- The hand-turned cover of a two-hour water timer: it shows the time left and encloses the clockwork.
- Datum: the middle of its rim, z up, position of rest on x.
- It fixes to a turning base with a brim 57.7 mm across, from z = 1.9 to 3.3. Six keys, 4 mm wide, reach a radius of 29.8 mm at 0, 60, 120, 180, 240 and 310°.
- A soft sealing bead at z = 4.75 needs a wall at a radius of 29 mm, and the space above it must breathe.
- Inside, clear a dome 56 mm across up to z = 16, narrowing to 53 mm at z = 20 and 43 mm at z = 25, and ending at z = 26.
- The body below is 62 mm across. Its pointer, which stands at x when the dial is at rest, rises beside the rim to z = 6.7, from a radius of 31.4 mm outward.
- Scale: 0 minutes at 12°, then 2.4° a minute to 120; an untimed position at −36°.
- Wet hands twist it with up to 3 N m. Full sun.
- Quantity: 200,000 a year.

Sun and wet hands settle most of this part. ASA keeps its colour outdoors and moulds in one shot, with walls of about 2 mm that thin to 1.3 mm behind the finger hollows and 0.9 mm behind the keyways. Twelve finger hollows, with three fine grooves on each ridge between them, give the grip.

Three short barbs snap under the base's brim and overlap it by 0.35 mm. They stand only 0.5 mm proud, so they strip off the mould's core without a slide. They carry no twist: six keyways do. At 3 N m and a radius of 29.4 mm, each key sees 102 / 6 = 17 N if they share evenly, or about 15 MPa on 0.8 × 1.4 mm. The sixth key's odd angle lets the dial go on one way only, so the scale always agrees with the valve.

From 5 minutes up, a tick stands every 12°, with a longer one every 15 minutes. Two long ticks 6° either side of x frame the position of rest. A narrow groove inside the rim vents the space above the seal.

The model, in CadQuery:

```python
"""Dial. Origin: the middle of its rim, with the position of rest on x, between two ticks."""

import cadquery as cq

WALL, DRAFT = 2, 0.6
BODY_R = 31
BODY_UP = 17.5
BODY_DOWN = 16
FACE_Z = -10.2
COVER_H = 16
AXIS_Z = COVER_H + BODY_DOWN
DIAL_Z, DIAL_H, DIAL_TOP_R, SHOULDER_R, SHOULDER_H = AXIS_Z + BODY_UP + 0.8, 29.2, 20.2, 30.7, 19
TICK_STEP, TICKS, OFF, MANUAL = 12, 24, 12, 36
TRAVEL = OFF + TICK_STEP * TICKS
TICK_R, SHORT_TICK, LONG_TICK, TICK_W, TICK_DEPTH = 20.8, 3, 4.5, 0.5, 0.5
HOLLOWS, HOLLOW_R, HOLLOW_LINE = 12, 9, [(30.8, 12.5), (27.4, 22.3)]
GROOVE_STEP, GROOVE_R, GROOVE_LINE = 3.4, 0.7, [(30.8, 16), (28.4, 21.5)]
KEYS_AT, KEY_W, KEY_R = (0, 60, 120, 180, 240, 310), 4, 30  # uneven, so the dial goes on one way only
BARBS, BARB_AT, BARB_SPAN, BARB_H, VENT_AT = 3, 22, 16, 0.5, 90
VALVE_Z = AXIS_Z + FACE_Z
SPRING_SEAT = -15.2
SPRING_L = 6
ROD_L = 32
ROD_Z = VALVE_Z + SPRING_SEAT + SPRING_L
BASE_Z = ROD_Z + ROD_L
BRIM_Z = 7.6
BRIM_T = 1.4


def turned(*section, rounds=()):
    """A half section of (radius, height) points, revolved; `rounds` lists (point's number, radius)."""
    half = cq.Sketch().polygon([*section, section[0]])
    for k, radius in rounds:
        corner = cq.NearestToPointSelector((*section[k], 0))
        half = half.vertices(corner).fillet(radius).reset()
    return cq.Workplane("XZ").placeSketch(half).revolve(360, (0, 0), (0, 1))


def around(tool, angles):
    """Copies of `tool`, turned about z by each of the angles."""
    return cq.Workplane().newObject([tool.val().rotate((0, 0, 0), (0, 0, 1), a) for a in angles])


def scoop(radius, low, high):
    """A round cutter whose deepest line runs from (r, z) `low` to `high`."""
    along = cq.Vector(high[0] - low[0], 0, high[1] - low[1]).normalized()
    start = cq.Vector(low[0], 0, low[1]) + cq.Vector(along.z, 0, -along.x) * radius - along * 3
    return cq.Workplane(cq.Plane(start, xDir=(0, 1, 0), normal=along)).circle(radius).extrude(18)


inside, brim = BODY_R - WALL, BASE_Z + BRIM_Z - DIAL_Z
cone = (DIAL_H - SHOULDER_H) / (SHOULDER_R - DIAL_TOP_R)
long_ticks = [-MANUAL, -OFF / 2, OFF / 2, *range(OFF + 3 * TICK_STEP, TRAVEL + 1, 3 * TICK_STEP)]
short_ticks = [OFF + k * TICK_STEP for k in range(TICKS) if k % 3]

dial = turned((BODY_R, 0), (SHOULDER_R, SHOULDER_H), (DIAL_TOP_R, DIAL_H), (0, DIAL_H), (0, DIAL_H - WALL), (DIAL_TOP_R - 0.8, DIAL_H - WALL),
              (inside - 2.5, SHOULDER_H + 1.3), (inside - 0.1, SHOULDER_H - 5), (inside + 0.05, 0), rounds=[(1, 8), (2, 1.2), (5, 2), (6, 4)])

# short barbs snap under the turning base's brim
barb = (
    cq.Workplane("XZ")
    .polyline([(inside + 0.1, 0), (inside + 0.1, brim + 0.1), (inside - BARB_H, brim - 0.25), (inside - BARB_H, brim - 0.5)])
    .close()
    .revolve(BARB_SPAN, (0, 0), (0, 1))
)
dial = dial.union(around(barb, [BARB_AT + k * 360 / BARBS for k in range(BARBS)]))

hollow = scoop(HOLLOW_R, *HOLLOW_LINE)
dial = dial.cut(around(hollow, [OFF + (k + 0.5) * 360 / HOLLOWS for k in range(HOLLOWS)]))
groove = scoop(GROOVE_R, *GROOVE_LINE)
for k in (-1, 0, 1):
    dial = dial.cut(around(groove, [OFF + k * GROOVE_STEP + n * 360 / HOLLOWS for n in range(HOLLOWS)]))

floor = DIAL_H - cone * (TICK_R - DIAL_TOP_R) - 1.4 * TICK_DEPTH
for length, angles in ((LONG_TICK, long_ticks), (SHORT_TICK, short_ticks)):
    tick = (
        cq.Workplane("XZ")
        .polyline([(TICK_R, floor), (TICK_R + length, floor - cone * length), (TICK_R + length + 1, floor - cone * length), (TICK_R, floor + 1)])
        .close()
        .extrude(TICK_W / 2, both=True)
    )
    dial = dial.cut(around(tick, angles))

for width, height, angles in ((KEY_W + 0.2, brim + BRIM_T + 0.15, KEYS_AT), (1.5, 9, [VENT_AT])):  # keyways, and the vent for the space above the seal
    slot = cq.Workplane("XY").center(KEY_R - 3 / 2, 0).rect(3, width).extrude(height, taper=DRAFT)
    dial = dial.cut(around(slot, angles))

result = dial
```
